Rear wheel centre for a toy sports car, two per car, so 600,000 a year. Measure from the wheel's inner face, outward along its axis, in mm.

A soft tyre, 23 across, goes round it. The tyre's bore is 14.2 from 0.2 to 7.3, then opens to 16 up to its outer face at 8.5. It must not creep off in play.

The driven axle is plain 2 mm steel with a 0.2 mm chamfer at its end. It enters from the inner side, and its tip has to come to rest at 7.0, because that sets the track. It passes about 5 N mm of torque in normal running, and a hand pressing on the tail puts 15 N on each wheel.

Children and parents see the outer face first: it should look like an open sports wheel.

An open spoked face at this volume means a moulding. ABS takes the press fit and the finish.

The barrel is 14.8 mm across, so the 14.2 mm tyre is stretched on and grips. A 16 mm lip, 1 mm thick, fills the tyre's outer recess and stops it from coming off outward.

The axle presses into a 1.97 mm hole in a 4 mm boss, which leaves 1 mm of wall round it. The 0.03 mm of interference presses the ABS (2,200 MPa) on the steel with about 16 MPa. Over 4.3 mm of length and at a friction of 0.2 that holds nearly 90 N mm when new; if the ABS relaxes to a quarter of it, some 22 N mm are left for the 5 N mm of running. The hole runs from 2.2 to 7.0 and is blind. The axle bottoms there and sets the track without a gauge, and about 1 mm of cap hides its end.

Five forked spokes join boss and rim. Their backs lie at 5.6, so the barrel behind them is hollow with a wall of about 1 mm. The windows between the spokes taper along the axis, so the two mould halves meet in them and no slides are needed.

CAD program (FreeCAD, mm):

```python
"""Hub."""

import math
import FreeCAD as App
import Part
from FreeCAD import Vector

PLAY = 0.2
PIN_SEAT = 1.97
TYRE_W = 8.5
RIM_D, RIM_LIP, BARREL_D, HUB_BOSS_D, HUB_BOSS = 16, 1.0, 14.8, 4.0, (2.2, 7.0)
SPOKE_PAIRS, SPOKE_BACK, WINDOW_R, STUD_CIRCLE_R = 5, 5.6, (3.2, 4.3, 6.3), 2


def polar(radius, angle):
    return radius * math.cos(math.radians(angle)), radius * math.sin(math.radians(angle))


def sketch(z, points):
    """A flat outline in space, of lines and curves."""
    edges, run = [], [Vector(*points[0], z)]
    for p in points[1:] + points[:1]:
        if isinstance(p, list):
            run += [Vector(*q, z) for q in p]
            continue
        run.append(Vector(*p, z))
        if len(run) == 2:
            edges.append(Part.makeLine(*run))
        else:
            curve = Part.BezierCurve()
            curve.setPoles(run)
            edges.append(curve.toShape())
        run = [run[-1]]
    return Part.Wire(edges)


def stacked(rows):
    """A loft through plans at their heights."""
    return Part.makeLoft([sketch(z, plan) for z, plan in rows], True, True)


def spoke_windows(grow):
    """A wide window between two forks, and a narrow one within each."""
    root, crotch, out = WINDOW_R[0] - grow, WINDOW_R[1] - 2 * grow, WINDOW_R[2] + grow
    wide, narrow, belly, fork = 12 + 7 * grow, 8 + 7 * grow, 19 + 10 * grow, 180 / SPOKE_PAIRS
    return ([polar(out, -wide), [polar(out + 0.2, 0)], polar(out, wide), [polar(4.4, belly)], polar(root, 9), polar(root, -9), [polar(4.4, -belly)]],
            [polar(out, fork - narrow), [polar(out + 0.1, fork)], polar(out, fork + narrow), polar(crotch, fork + 3), polar(crotch, fork - 3)])


mouth = HUB_BOSS[0]
hole = PIN_SEAT

r, barrel, boss, seat = RIM_D / 2, BARREL_D / 2, HUB_BOSS_D / 2, hole / 2
face, lip, floor = TYRE_W - PLAY, TYRE_W - PLAY - RIM_LIP, HUB_BOSS[1]
profile = [(0, face - 0.2), (0.9, face - 0.2), (1.1, face - 0.7), (2.9, face - 0.8), (r - 1.2, face - 0.35), (r - 0.8, face),  # cap and dish
           (r - 0.1, face), (r, lip), (barrel, lip), (barrel - 0.05, 0.4), (barrel - 0.3, 0), (barrel - 1, 0), (barrel - 1.1, SPOKE_BACK),  # rim
           (boss + 0.1, SPOKE_BACK), (boss, mouth), (seat + 0.2, mouth), (seat, mouth + 0.3), (seat, floor), (0, floor)]  # boss
outline = Part.makePolygon([Vector(x, 0, z) for x, z in profile + profile[:1]])
hub = Part.Face(outline).revolve(Vector(0, 0, 0), Vector(0, 0, 1), 360)

windows = [stacked([(SPOKE_BACK - 0.1, a), (face + 0.1, b)]) for a, b in zip(spoke_windows(-0.1), spoke_windows(0.25))]
stud_hole = Part.makeCone(0.35, 0.35 + 1.1 * math.tan(math.radians(10)), 1.1,
                          Vector(*polar(STUD_CIRCLE_R, 180 / SPOKE_PAIRS), face - 1.1))
cuts = [s.rotated(Vector(0, 0, 0), Vector(0, 0, 1), i * 360 / SPOKE_PAIRS)
        for i in range(SPOKE_PAIRS) for s in [*windows, stud_hole]]

result = hub.cut(cuts)
Part.show(result)
```
